Suction from a low-hanging tube must not move a syringe's plunger, so in the pump's pusher a plate pinches the plunger's disc against a steel face; the same plate passes on the 156 N of push. Measured in mm from that face (x), the syringe's axis (y) and the deck (z), it slides in a space 7 deep, between slot sides at y ±27 above z 34.4, and clears round posts at z 15.5, 12.3 across at y -18 and 10.7 at y 18. A stud at y 0, z 32.5 moves it: 5 mm pivot, 90° head 7.8 across on the disc's side, 12 mm washer behind. Discs are 1 to 3.5 thick and up to 42 across; the smallest is centred near z 18.6 and bears at z 23.5. Each of 3,000 pumps a year has one, wiped with 70% ethanol.

The plate has to reach both a small disc low down and a large one higher up, between two posts. That gives a T: a bar 53 mm wide from z 22 to 39.5, and a 23 mm tongue down to z 11. Both pass the larger post with about 0.3 mm to spare. The bar's ends have 0.5 mm play in the slot. The larger post stops the plate turning with its stud, either way after a degree or so: it meets the bar or the tongue before the bar's ends can reach the slot's sides.

It is 3 mm thick, which leaves 7 - 3 = 4 mm for a 3.5 mm disc. The push acts 3 mm below the washer's edge. If the tongue's width alone carried it, the stress would be 156 x 3 / (23 x 3² / 6) = 14 N/mm², low for PA6-GF30.

The 5.2 mm hole is countersunk to 8.9 mm, so the stud's head lies below the surface and the disc seats flat. I mould it, with the parting line in the middle of the rounded edge.

The part in OpenSCAD (millimetres):

```openscad
// Anti-siphon plate.

$fn = 96;

DISC_SLOT = [54, 7];
PLATE_T = 3;
PLATE_TOP = 39.5;
PLATE_WAIST = 22;
TONGUE_W = 23;
TONGUE_Z = 11;
STUD_Z = 32.5;
PLATE_HOLE = 5.2;
PLATE_SINK = 8.9;

CORNER_R = 2.5;
EDGE_R = 1.2;
eps = 0.01;

// The rounded rim as [inset, height], from the lower face to the upper one.
rim = concat(
    [for (i = [-24 : 0])
        [EDGE_R * (1 - cos(i * 90 / 24)), EDGE_R * (1 + sin(i * 90 / 24))]],
    [for (i = [0 : 24])
        [EDGE_R * (1 - cos(i * 90 / 24)), PLATE_T - EDGE_R * (1 - sin(i * 90 / 24))]]
);

// An outer corner of the plate, with its rounded rim.
module corner() {
    rotate_extrude()
        polygon(concat(
            [[0, 0]],
            [for (p = rim) [CORNER_R - p[0], p[1]]],
            [[0, PLATE_T]]
        ));
}

// A rounded slab from u[0] to u[1] and from v[0] to v[1].
module span(u, v) {
    hull()
        for (x = [u[0] + CORNER_R, u[1] - CORNER_R],
             y = [v[0] + CORNER_R, v[1] - CORNER_R])
            translate([x, y, 0])
                corner();
}

// The fillet between the tongue and the waist, on the +x side.
module inner_corner() {
    translate([TONGUE_W / 2 + CORNER_R, PLATE_WAIST - CORNER_R, 0])
        difference() {
            translate([-2 * CORNER_R, 0, 0])
                cube([2 * CORNER_R, 2 * CORNER_R, PLATE_T]);
            rotate_extrude()
                polygon(concat(
                    [[0, -eps], [CORNER_R + EDGE_R, -eps]],
                    [for (p = rim) [CORNER_R + p[0], p[1]]],
                    [[CORNER_R + EDGE_R, PLATE_T + eps], [0, PLATE_T + eps]]
                ));
        }
}

// A through hole, countersunk at 90 degrees from the lower face.
module countersink_hole() {
    sink = (PLATE_SINK - PLATE_HOLE) / 2;
    translate([0, 0, -eps]) {
        cylinder(d = PLATE_HOLE, h = PLATE_T + 2 * eps);
        cylinder(r1 = PLATE_SINK / 2 + eps, r2 = PLATE_HOLE / 2, h = sink + eps);
    }
}

module plate() {
    rotate([90, 0, 90])
        difference() {
            union() {
                span([0.5 - DISC_SLOT[0] / 2, DISC_SLOT[0] / 2 - 0.5],
                     [PLATE_WAIST, PLATE_TOP]);
                // The tongue ends inside the wide part.
                span([-TONGUE_W / 2, TONGUE_W / 2],
                     [TONGUE_Z, (PLATE_WAIST + PLATE_TOP) / 2]);
                inner_corner();
                mirror([1, 0, 0])
                    inner_corner();
            }
            translate([0, STUD_Z, 0])
                countersink_hole();
        }
}

plate();
```
